Each end of a magnet rotor needs a plate that keeps the magnets from creeping out along the shaft and gives the balancing machine somewhere to add weight. The rotor turns at 3,000 rpm.

Working from the shaft axis, the shaft's seat is 24.04 across. The core is 51 across, and four pegs, 2 mm wide and 0.25 high, stand on one of its end faces at radius 20, 90° apart. The magnets lie from radius 25.5 to 28.5 and end 0.5 mm short of the core's end face. They must not be short-circuited across their ends. The rotor runs inside a 59 mm bore, and at least 7 mm of length is free at each end. Weight is added as putty, which must not fly off. Make it one design for both ends, 20,000 a year.

A steel plate would lead the magnets' flux across their ends, so this one is brass, C260, stamped from 3 mm sheet.

It is 56 mm across. That covers the magnets out to radius 28, nearly their full height, and still runs 1.5 mm clear of the 59 bore. The bore is reamed to 24, so it presses onto the shaft with 0.04 of interference and needs no other fastening.

Eight 5 mm holes on a 40 circle do two jobs. They take the balancing putty, which the outer wall of the hole holds against being flung out. At one end, four of them also clear the pegs on the core, so the plate lies flat against it. With eight holes evenly spaced, there is always one within 22.5° of the place that needs weight. The plate is the same from both sides and fits either end.

CAD program (FreeCAD, mm):

```python
"""Balance plate."""

import math
import FreeCAD as App
import Part
from FreeCAD import Vector

ROTOR_LOCKS = (20, 22.5)
PLATE_D, PLATE_T = 56, 3
PLATE_HOLES, PLATE_HOLE_D, PLATE_PCD = 8, 5, 2 * ROTOR_LOCKS[0] # take the balancing putty and the pegs on the core's end face
CORE_SEAT_D = 24


def make_balance_plate():
    plate = Part.makeCylinder(PLATE_D / 2, PLATE_T)
    cuts = [Part.makeCylinder(CORE_SEAT_D / 2, PLATE_T + 2, Vector(0, 0, -1))]
    for i in range(PLATE_HOLES):
        a = 2 * math.pi * i / PLATE_HOLES
        pos = Vector(PLATE_PCD / 2 * math.cos(a), PLATE_PCD / 2 * math.sin(a), -1)
        cuts.append(Part.makeCylinder(PLATE_HOLE_D / 2, PLATE_T + 2, pos))
    return plate.cut(cuts)


result = make_balance_plate()
Part.show(result)
```
